- Encloses and clamps the last reducer of a robot wrist, round the turning tool flange.
- All distances are ahead of the wrist body's front face.
- Reducer: 55 mm across, fixed outer ring ending at 10.5 mm, with eight 3.4 mm through holes on a 49 mm circle, every 45° from 22.5°. M3 × 35 screws of class 12.9 run through it into the wrist body.
- Tool flange: 40 mm across, turning, from 11 mm to the tool face at 25.5 mm. Grippers wider than the flange bolt to that face.
- For setting zero, a 4 mm key slides in radially from below, into a 4 mm slot in the tool flange between 11 and 17.5 mm.
- The wrist tilts inside a fork. At full tilt this leaves room for 63 mm across up to 5.5 mm, and for 68 mm beyond.
- Torque through the clamped joint peaks at 16 N m. The nose may knock against fixtures.
- Make 1,500 a year.

A ring with an inward lip does both jobs: the wall covers the reducer and the lip clamps it. As it may be knocked against fixtures, I turn it from 42CrMo4 and blacken it.

The 55 mm bore fits over the reducer. The lip is 3 mm thick and carries the eight screw heads. At about 3.9 kN each and a friction of 0.15, the screws hold 8 × 3.9 × 0.15 × 24.5 mm = 115 N m, far above 16. The lip's 41 mm bore leaves 0.5 mm round the tool flange.

The rear edge stops 0.3 mm short of the wrist body. The screws' force thus goes through the reducer and isn't shared with the wall.

Outside, the ring steps from 62.6 to 67 mm at 5.5 mm, to pass between the fork's cheeks at full tilt. A groove, 4 mm wide and 1.5 mm deep, crosses the front face at the bottom and guides the zero-setting key.

The part in build123d (millimetres):

```python
"""Flange housing. The origin is the wrist's centre, 54.5 mm behind the wrist body's front face; Z points ahead and Y up."""

import math
from typing import NamedTuple
from build123d import *

def level(z, way=1):
    return Plane((0, 0, z), (1, 0, 0), (0, 0, way))


def across(y, x=0, z=0):
    """Square to Y and facing left. Points on it are (Z, X), so angles run from upright toward forward."""
    return Plane((x, y, z), (0, 0, 1), (0, 1, 0))


def ahead(x, y=0, z=0):
    """Square to X and facing forward. Points on it are (Y, Z)."""
    return Plane((x, y, z), (0, 1, 0), (1, 0, 0))


def polar(r, angle):
    return r * math.cos(math.radians(angle)), r * math.sin(math.radians(angle))


def on(plane, z=0, at=(0, 0), turn=0, way=1):
    """A plane at that height and spot on another, turned about its normal; way -1 turns it over."""
    c, s = polar(1, turn)
    return Plane(plane.from_local_coords((*at, z)), plane.x_dir * c + plane.y_dir * s, plane.z_dir * way)


def ring(pcd, count, start=0):
    return [polar(pcd / 2, start + 360 * k / count) for k in range(count)]


def oblong(x0, x1, y0, y1, r=0):
    return [(x0, y0, r), (x1, y0, r), (x1, y1, r), (x0, y1, r)]


PITCH = {3: 0.5, 4: 0.7, 5: 0.8, 6: 1, 8: 1.25, 10: 1.5, 12: 1, 18: 1}  # M12 and M18 are fine threads
CLEAR = {3: 3.4, 4: 4.5, 5: 5.5, 6: 6.6, 8: 9, 10: 11}
DRILL_TIP = 0.18  # height of a 140 degree point, in diameters
LEAD_IN = 0.5  # chamfer on bores, spigots and shaft ends


class Holes(NamedTuple):
    """Like holes that start at height z on a plane. They open along its normal (way 1) or against it (way -1)."""
    plane: Plane
    z: float
    way: int
    at: list
    d: float
    depth: float
    kind: str = "drill"  # or "flat" (flat bottom), "tap", "ream", "bore" (flat bottom and lead-in)

    def mouths(self, lift=0):
        """A plane on each hole, facing out of it."""
        return [Plane(self.plane.from_local_coords((*p, self.z + self.way * lift)), self.plane.x_dir, self.plane.z_dir * self.way) for p in self.at]

    @property
    def core(self):
        """Diameter and depth of the drilled hole."""
        if self.kind == "tap":
            return round(self.d - PITCH[self.d], 1), self.depth + 3 * PITCH[self.d]
        return (round(self.d - (0.2 if self.d < 13 else 0.5), 1), self.depth + 1) if self.kind == "ream" else (self.d, self.depth)


class Turning(NamedTuple):
    """A round piece from z0 up, as (diameter, height it reaches) steps outside and inside."""
    z0: float
    outside: list
    inside: list = []
    chamfer: float = LEAD_IN


SHOULDER_X, SHOULDER_Z = 75, 335
UPPER_ARM = 270
ELBOW_RISE = 90
FLANGE_X = 80
GAP = 1  # between two links
BASE_H = 208
SKIRT_R = 105
SKIRT_Z = BASE_H + GAP
DRUM_R = 80
DRUM_Y1 = 60
ARM_HALF_H = 47
ROLL_SEAM = 119
BARREL_R = 65.5
BARREL_Y1 = 55.5
FORE_X0 = ROLL_SEAM + 1.5
WRIST_Y = 30.5
WRIST_R = 38
NOSE_X = 54.5


class Gear(NamedTuple):
    """A strain-wave reducer with its crossed-roller bearing. Heights count from its input face."""
    size: int
    ratio: int
    spline_d: float
    spline_h: float
    ring_d: float
    ring_z: float
    cup_z: float
    length: float
    spigot: float
    boss: float
    pcd: float
    screw: int
    output: list
    output_screw: int
    grams: int


GEARS = {
    "Waist": Gear(32, 80, 138, 12, 113, 54, 40, 57, 90, 78, 125, 6, ring(55, 8, 22.5), 10, 3200),
    "Shoulder": Gear(32, 120, 112, 12, 112, 40, 26, 43, 86, 66, 100, 6, ring(46, 8, 22.5), 8, 2400),
    "Elbow": Gear(20, 100, 93, 10, 72, 35, 26, 38, 56, 45, 82, 5, ring(32, 8, 22.5), 6, 980),
    "Roll": Gear(17, 50, 64, 25, 80, 35, 26, 45, 0, 60, 74, 3, [polar(26, a) for a in (40, 60, 120, 140, -140, -120, -60, -40)], 3, 1000),
    "Bend": Gear(17, 100, 62, 13, 62, 24.5, 16, 26.5, 0, 38, 56, 3, [polar(12.5, a) for a in (67.5, 112.5, 157.5, -157.5, -112.5, -67.5)], 4, 460),
    "Flange": Gear(14, 80, 55, 13, 55, 23, 15, 25, 0, 31, 49, 3, ring(13, 6), 3, 350),
}
FLAT_DEPTH = 0.5
BOLT_RING = {joint: ring(gear.pcd, 8, 22.5) for joint, gear in GEARS.items()}
DRUM_AXIS = across(0, SHOULDER_X, SHOULDER_Z)
ARM_ENDS = {"Shoulder": (DRUM_Y1 + GAP, DRUM_R - 0.5, 32), "Elbow": (BARREL_Y1 + GAP, BARREL_R - 1, 23)}
SHAFT_D = 8
SLEEVE_Z1 = 42
FLANGE_OUT_X = SLEEVE_Z1 + GEARS["Flange"].length
HOUSING_X = 68
FLANGE_HOUSING = Turning(NOSE_X + 0.3, [(62.6, 60), (67, HOUSING_X)], [(GEARS["Flange"].ring_d, SLEEVE_Z1 + GEARS["Flange"].ring_z), (41, HOUSING_X)], 1)
FLANGE_HOUSING_HOLES = dict(screws=Holes(Plane.XY, HOUSING_X, 1, BOLT_RING["Flange"], CLEAR[3], 4))
TOOL_SCREW_X = FLANGE_X - 9  # the six output screws bear on the recess's floor: their heads have 0.75 to its wall, and leave its first 6 mm free
TOOL_FLANGE = Turning(FLANGE_OUT_X - 1.5, [(39.98, FLANGE_X)], [(GEARS["Flange"].boss, FLANGE_OUT_X), (5, TOOL_SCREW_X), (20, FLANGE_X)])


class Notch(NamedTuple):
    """A round-ended notch in the face that its plane lies on. It runs along the plane's x, from the radius tip out through the rim."""
    plane: Plane
    tip: float
    rim: float
    depth: float


def notch_pair(near, far, angle, tip, rim, depths=(5, 5)):
    """Two notches that face each other across a joint. Both planes point from the near link to the far one."""
    return Notch(on(near, turn=angle), tip, rim, depths[0]), Notch(on(far, turn=angle, way=-1), tip, rim, depths[1])


GAUGE_D = 4
NOTCHES = {
    "Waist": notch_pair(level(BASE_H), level(SKIRT_Z), 225, SKIRT_R - 4, SKIRT_R),
    "Shoulder": notch_pair(DRUM_AXIS.offset(DRUM_Y1), across(ARM_ENDS["Shoulder"][0]), 270, DRUM_R - 3, DRUM_R),
    "Elbow": notch_pair(across(BARREL_Y1), across(ARM_ENDS["Elbow"][0], 0, UPPER_ARM), 270, BARREL_R - 3.5, BARREL_R),
    "Roll": notch_pair(ahead(ROLL_SEAM, 0, ELBOW_RISE), ahead(FORE_X0), 270, ARM_HALF_H - 4, ARM_HALF_H),
    "Bend": [Notch(on(across(WRIST_Y), turn=270), WRIST_R - 4, WRIST_R, 5)],
    "Flange": notch_pair(level(HOUSING_X), level(TOOL_FLANGE.z0), 270, 17, FLANGE_HOUSING.outside[-1][0] / 2, (1.5, 6.5)),
}


def outline(points):
    """A closed wire through (x, y) corners; a third number rounds that corner."""
    spots, legs, edges = [Vector(p[0], p[1]) for p in points], [], []
    for k, p in enumerate(spots):
        r = points[k][2] if len(points[k]) > 2 else 0
        a, b = (spots[k - 1] - p).normalized(), (spots[(k + 1) % len(spots)] - p).normalized()
        half = math.radians(a.get_angle(b)) / 2
        back = r / math.tan(half) if r else 0
        legs.append((p + a * back, p + (a + b).normalized() * (r / math.sin(half) - r) if r else None, p + b * back))
    for (start, middle, end), (following, _, _) in zip(legs, legs[1:] + legs[:1]):
        if middle is not None:
            edges.append(Edge.make_three_point_arc(start, middle, end))
        if (following - end).length > 1e-6:
            edges.append(Edge.make_line(end, following))
    return Wire(edges)


def prism(wire, z0, z1, on=Plane.XY):
    return Solid.extrude(Face(on.offset(z0) * wire), on.z_dir * (z1 - z0))


def slab(points, z0, z1, on=Plane.XY):
    return prism(outline(points), z0, z1, on)


def revolved(profile, on=Plane.XY):
    """The solid of revolution of (radius, height) corners about the plane's normal."""
    return Solid.revolve(Face(Plane(on.origin, on.x_dir, -on.y_dir) * outline(profile)), 360, Axis(on.origin, on.z_dir))


def contour(piece, inside=False):
    """(radius, height) along the outside or inside of a turning, upward, with its edges chamfered."""
    rows, way, z = (piece.inside if inside else piece.outside), (-1 if inside else 1), piece.z0
    points = []
    for k, (d, top) in enumerate(rows):
        steps = [way * (d - rows[j][0]) / 2 if 0 <= j < len(rows) else math.inf for j in (k - 1, k + 1)]
        low, high = (min(piece.chamfer, 0.6 * step * (step > 0.1), 0.3 * (top - z)) for step in steps)
        ramp = LEAD_IN * (0 < steps[0] <= 0.1)  # from a sliding fit up to a press fit
        points += [(d / 2 - way * low, z), (d / 2, z + low)] if low else [(d / 2, z + ramp)]
        points += [(d / 2, top - high), (d / 2 - way * high, top)] if high else [(d / 2, top)]
        z = top
    return points or [(0, piece.z0), (0, piece.outside[-1][1])]


def turned(piece):
    """Revolves a turning in the open BuildPart."""
    add(revolved(contour(piece) + contour(piece, True)[::-1]))


def cutters(holes):
    """The room that the tools leave in each hole."""
    r, (core, deep) = holes.d / 2, holes.core
    if holes.kind == "bore":
        wall = [(r + LEAD_IN, 0), (r, -LEAD_IN), (r, -holes.depth), (0, -holes.depth)]
    elif holes.kind == "flat":
        wall = [(r, 0), (r, -holes.depth), (0, -holes.depth)]
    else:
        wall = [(r, 0), *([(r, -holes.depth), (core / 2, -holes.depth)] if core < holes.d else []), (core / 2, -deep), (0, -deep - DRILL_TIP * core)]
    return [revolved([(0, 0), *wall], mouth) for mouth in holes.mouths()]


def cut(*tools):
    add(list(tools), mode=Mode.SUBTRACT)


def drilled(*patterns):
    """Cuts hole patterns in the open BuildPart."""
    cut(*(tool for holes in patterns for tool in cutters(holes)))


def notched(*notches):
    """Cuts mastering notches in the open BuildPart."""
    r = GAUGE_D / 2
    cut(*(slab([(n.tip, -r, r), (n.rim + 2, -r), (n.rim + 2, r), (n.tip, r, r)], -n.depth, 0.5, n.plane) for n in notches))


turning = FLANGE_HOUSING
holes = FLANGE_HOUSING_HOLES.values()
flats = ()
notch = NOTCHES["Flange"][0]

with BuildPart() as piece:
    turned(turning)
    if holes:
        drilled(*holes)
    if flats:
        cut(*(slab(oblong(SHAFT_D / 2 - FLAT_DEPTH, SHAFT_D, -SHAFT_D, SHAFT_D), z0, z1) for z0, z1 in flats))
    if notch:
        notched(notch)

result = piece.part
```
